This rod pushes a hydraulic lifting jack open. Oil drives it down out of a cylinder, and its foot stands on a pad. 1,500 are needed a year.

- It slides in a 36 mm guide bore, through a U-cup and a wiper for a 36 mm rod. It is fitted from above, foot first.
- The foot stands in a flat pocket 36 mm across. An M8 screw projects 16 mm up from the pocket's floor.
- A piston 33 mm high with an M24 × 1.5 thread through it sits on the upper end. Its underside is 490 mm above the foot.
- Thrust: 62 kN at rated load, 71 kN when the overload valve opens. The pad tilts about an axis 22 mm below the foot.
- At full stroke the piston lands on a stop, and the rod may pull on it with up to 71 kN.
- Dust and rain reach the lower part.

The seal decides the surface: hard, smooth and proof against rust. I use C45, turned and drilled soft, then induction hardened, ground and hard chromed to 35.92 mm, which leaves 0.08 mm of play in the guide.

Taken as pinned over 512 mm, the rod has an Euler load of about 630 kN. C45 yields before that, at some 300 kN, which is still four times the worst thrust, so the rod can be solid and plain. The upper end steps down to an M24 × 1.5 stud 31 mm long, which ends inside the piston. The thread's relief is 21.7 mm across, the weakest section: 71 kN over 370 mm² is 192 MPa.

The foot has an M8 thread 19 mm deep, 3 mm more than the screw needs. A 1.2 mm chamfer round the foot leads it through the seals without cutting their lips.

CAD program (FreeCAD, mm):

```python
"""Ram."""

import FreeCAD as App
import Part
from FreeCAD import Vector

POINT = 0.3  # length of a drill's point, in diameters
RAM_D = 35.92
RAM_L = 490
RAM_DRILL = 23
RAM_TAP = 19
DRILL_D = 6.8
TAP_D = 8
STUD_D = 24
STUD_L = 31
RELIEF_W = 3
RELIEF_D = 2.3

ram = Part.makeCylinder(RAM_D / 2, RAM_L).fuse(
    Part.makeCylinder(STUD_D / 2, STUD_L, Vector(0, 0, RAM_L))
)
end_edges = [
    e for e in ram.Edges if round(e.CenterOfMass.z, 3) in (0, RAM_L + STUD_L)
]
ram = ram.makeChamfer(1.2, end_edges)

relief = Part.makeCylinder(STUD_D, RELIEF_W, Vector(0, 0, RAM_L)).cut(
    Part.makeCylinder((STUD_D - RELIEF_D) / 2, RELIEF_W, Vector(0, 0, RAM_L))
)

tapped_hole = Part.makeCylinder(TAP_D / 2, RAM_TAP).multiFuse(
    [
        Part.makeCylinder(DRILL_D / 2, RAM_DRILL),
        Part.makeCone(DRILL_D / 2, 0, POINT * DRILL_D, Vector(0, 0, RAM_DRILL)),
    ]
)

result = ram.cut(relief).cut(tapped_hole).removeSplitter()
Part.show(result)
```
